A satellite antenna with a built-in compass has to stand clear of a drone's canopy, and this part holds it up. Measure from the floor of the foot's socket, which is 25 mm above the arm's axis. The socket is 14 mm deep and tapers from 6.35 mm at its mouth to 6.06 mm. At the top, the antenna is a disc 15 mm high; a collar with a 6.1 mm bore reaches 8 mm down from its underside, which rests on your part's end. It weighs 45 g. Your part is glued into both the socket and the collar. The canopy's highest point is 58 mm above the datum, and the disc's underside should lie at least 10 mm higher. The antenna's top may not pass 120 mm. A hard landing gives 3 g. The antenna's lead runs outside. It will be sprayed with farm chemicals and hosed down. Yearly need: 2,000.

Both neighbours take a 6 mm rod, so the diameter is settled. What remains is material, wall and length. Plain steel would disturb the compass, so I use 6061-T6 aluminium tube, sawn to length, tumbled and anodised against the chemicals.

At 72 mm long it puts the antenna's seat 14 mm above the canopy's top, and the antenna ends at 87 mm, well under the limit. The wall is 1 mm. At 3 g the antenna pulls with 1.3 N, about 65 mm above the socket's mouth. That is 85 N mm on a section modulus of 17 mm³, or 5 MPa. Strength therefore asks for nothing more, and with both ends glued the tube needs no holes or threads.

The model, in CadQuery:

```python
"""Mast."""

import cadquery as cq

MAST_D = 6
MAST_L = 72

d = MAST_D
wall = 1
length = MAST_L

result = cq.Workplane("XY").circle(d / 2).circle(d / 2 - wall).extrude(length)
```
